- Insulates the layers of a transformer's innermost winding from each other and keeps its end turns from slipping off.
- The winding has 147 turns for 240 V in four layers, wound up and down in turn. The wire is 1.57 mm over its enamel.
- It is wound on a tube 61 mm wide, 107 mm deep and 84 mm high, with bowed ends. The turns take the middle 70 mm of the height.
- The wire climbs from layer to layer at the middle of the rear end: top, bottom, top.
- Both winding ends leave downward at the rear, one from the inner half of the build and one from the outer half. Seen along the bow, whose axis is 50 mm in front of the tube's centre, the inner one lies 12.4 degrees to the right of the middle and the outer one 4.8 degrees to the left, as seen from the rear.
- Wire and paper together may build up 7 mm.
- Class 105; varnished and baked in place.
- One set per transformer, 5,000 sets a year.

The paper goes in as the wire is wound, one kraft sheet after each of the first three layers. Neighbouring layers differ by up to two layers' voltage, 2 x 240 / 4 = 120 V, so 0.15 mm is enough over enamelled wire. The build is 4 x 1.57 + 3 x 0.15 = 6.73 mm, inside the 7 mm allowed.

Round wire stacked in layers would slide off at the ends. Cuffs 5 mm high, as thick as the wire layer, therefore stand above and below each layer and shut the turns into their 70 mm. The sheets themselves run the full 84 mm, 7 mm past the turns.

Where the wire climbs to the next layer there is a gap for it in the sheet. A gap the size of the bare wire, 1.45 mm, would be 0.12 mm too low for the wire over its enamel. It is therefore cut 2 mm high, from the cuff's edge inward, which leaves the wire 0.43 mm to spare. At the two winding ends the lower cuffs and sheet edges are notched 8 mm wide, so the leads drop straight out. Each notch goes through only about 4 mm of the build, on its own lead's side.

The part in FreeCAD (millimetres):

```python
"""Inner paper."""

import math

import FreeCAD as App
import Part
from FreeCAD import Vector

TOP, BOTTOM = 1, -1
COIL_H, BOW_CENTRE = 84, 50
TURNS_H, PAPER, CUFF, NOTCH = 70, 0.15, 5, 8  # cuffs on the layer paper hold the end turns, and are notched at the leads
TUBE_WALL = 1.5
ENAMEL = 0.12
EVEN, LAY = Vector(1, 1, 1), Vector(1, 1, 0.7)  # how a contour grows under paper, and under wire
BORE = Vector(29, 102, 1)  # inside of the tube: half width, radius of the bowed ends, corner radius
TUBE = BORE + EVEN * TUBE_WALL
WIRE, LAYERS = 1.45, 4
CLIMB_H = 2  # height of the gap where the wire climbs, which is 1.57 over its enamel
LUG_STEP = 9.5
START, FINISH = 0.25, 0.75  # where in a winding's build its two ends come out
LEADS = {"H1": (START, -1.3), "H2": (FINISH, 0.5)}  # depth and lead steps, both at the bottom


def wound(inner, count, wire):
    """The inner and outer contour of each layer of a winding."""
    layer = LAY * (wire + ENAMEL)
    pitch = layer + EVEN * PAPER
    return [(inner + pitch * n, inner + pitch * n + layer) for n in range(count)]


def fan_box(length, width, height, steps, radius, z):
    """A box centred at a place on the bowed back end of the coil, with its y pointing outward."""
    box = Part.makeBox(length, width, height, Vector(-length / 2, radius - width / 2, z - height / 2))
    box.rotate(Vector(0, 0, 0), Vector(0, 0, 1), -steps * LUG_STEP)
    box.translate(Vector(0, -BOW_CENTRE, 0))
    return box


def contour(size):
    """A face with straight sides, bowed ends and rounded corners."""
    half, bow, corner = size.x, size.y, size.z
    # centre of the corner's arc, which touches the side and the bow
    x = half - corner
    rise = math.sqrt((bow - corner) ** 2 - x ** 2)
    y = rise - BOW_CENTRE
    turn = math.atan2(rise, x)
    right = [Vector(x + corner * math.cos(a), y + corner * math.sin(a), 0) for a in (0, turn / 2, turn)]
    left = [Vector(-p.x, p.y, 0) for p in right]
    edges = [
        Part.Arc(right[0], right[1], right[2]).toShape(),
        Part.Arc(right[2], Vector(0, bow - BOW_CENTRE, 0), left[2]).toShape(),
        Part.Arc(left[2], left[1], left[0]).toShape(),
        Part.LineSegment(left[0], Vector(-half, -y, 0)).toShape(),
    ]
    edges += [e.rotated(Vector(0, 0, 0), Vector(0, 0, 1), 180) for e in edges]
    return Part.Face(Part.Wire(edges))


def ring(inner, outer, height=COIL_H, z=0):
    """A band between two contours, with its middle at z."""
    up = Vector(0, 0, height)
    band = contour(outer).extrude(up).cut(contour(inner).extrude(up))
    return band.translated(Vector(0, 0, z - height / 2))


layers = wound(TUBE, LAYERS, WIRE)
inner, outer = layers[0][0], layers[-1][1]
build = outer.y - inner.y

cuffs = [ring(inner, outer, CUFF, end * (TURNS_H + CUFF) / 2) for end in (BOTTOM, TOP)]
papers = [ring(under, over) for (_, under), (over, _) in zip(layers, layers[1:])]
paper = cuffs[0].multiFuse(cuffs[1:] + papers).removeSplitter()

# the gap where the wire climbs through the paper's lap to the next layer, from the cuff's edge inward
notches = [
    fan_box(NOTCH, WIRE, CLIMB_H, 0, layers[n][0].y, BOTTOM * (-1) ** n * (TURNS_H - CLIMB_H) / 2)
    for n in range(1, LAYERS)
]
# where the leads leave the turns
notches += [
    fan_box(NOTCH, 0.6 * build, NOTCH, steps, inner.y + depth * build, BOTTOM * (TURNS_H + NOTCH) / 2)
    for depth, steps in LEADS.values()
]
for notch in notches:
    paper = paper.cut(notch)

result = paper.removeSplitter()
Part.show(result)
```
